Inside a mobile robot, a tray of electronics is lowered from above between two upright steel walls and must rest on something at each side. Once it is down, nobody can reach beneath it.

Needed at each wall:
- a seat for the tray's underside. Tray and contents weigh about 4 kg, shared by two sides;
- fixing to the wall, which is 5 mm thick and has two 4.5 mm holes, 120 mm apart and 17 mm below the tray's underside. Screws are driven from outside the walls;
- fixing for the tray, which has two 5.5 mm holes per side, also 120 mm apart, 20 mm in from the wall and in line with the wall's holes;
- clearance for a battery that slides past lengthwise. Its top is 12 mm below the tray and its side 35 mm from the wall, with 1.5 mm of sideways play.

Indoors, dry. 400 a year.

Each side carries only about 20 N, so screws and handling set the sizes. A plain angle does it: 3 mm S235, laser cut, one bend, 160 mm long.

Both legs are 29 mm. The level one must reach past the tray's holes at 20 mm; the battery passes 9 mm lower and at least 4.5 mm to the side.

Nuts can't be held under the tray, and 3 mm sheet is thin for an M4 thread. All four holes are therefore 5.4 mm, for M4 clinch nuts pressed in beforehand. The holes lie well outside the bend, so they can be cut in the flat.

The wall's and the tray's holes are both 60 mm either side of the middle. The angle is therefore the same from both ends, and one part fits the left and the right wall.

The part in CadQuery (millimetres):

```python
"""Tray ledge, drawn where it stands on the left wall: x = 0 is midway between the walls and z = 0 is the floor,
so the wall's inner face is at x = 135 and the tray's underside at z = 232. y = 0 is the ledge's own middle. Left is +x, ahead is -y."""

import cadquery as cq

BRACKET = 3
WEB_X = 140
WEB_T = 5
WEB_IN = WEB_X - WEB_T
E_TRAY = 235
E_TRAY_SCREW_X = 115
LEDGE_L = 160
LEDGE_LEG = 29
LEDGE_PITCH = 120
LEDGE_SCREW_Z = 215
CLINCH = {3: 4.2, 4: 5.4, 6: 8.7}  # holes for clinch nuts and standoffs

top = E_TRAY - BRACKET
inner = BRACKET  # inside radius of the bend
outer = inner + BRACKET

ledge = (
    cq.Workplane("XZ", origin=(0, LEDGE_L / 2, 0))
    .moveTo(WEB_IN, top - LEDGE_LEG)
    .lineTo(WEB_IN, top - outer)
    .tangentArcPoint((-outer, outer))
    .lineTo(WEB_IN - LEDGE_LEG, top)
    .lineTo(WEB_IN - LEDGE_LEG, top - BRACKET)
    .lineTo(WEB_IN - outer, top - BRACKET)
    .tangentArcPoint((inner, -inner))
    .lineTo(WEB_IN - BRACKET, top - LEDGE_LEG)
    .close()
    .extrude(LEDGE_L)
)

wall_holes = (
    cq.Workplane("YZ", origin=(WEB_IN, 0, 0))
    .pushPoints([(LEDGE_PITCH / 2, LEDGE_SCREW_Z), (-LEDGE_PITCH / 2, LEDGE_SCREW_Z)])
    .circle(CLINCH[4] / 2)
    .extrude(-BRACKET)
)
tray_holes = (
    cq.Workplane("XY", origin=(0, 0, top))
    .pushPoints([(E_TRAY_SCREW_X, LEDGE_PITCH / 2), (E_TRAY_SCREW_X, -LEDGE_PITCH / 2)])
    .circle(CLINCH[4] / 2)
    .extrude(-BRACKET)
)

result = ledge.cut(wall_holes).cut(tray_holes)
```
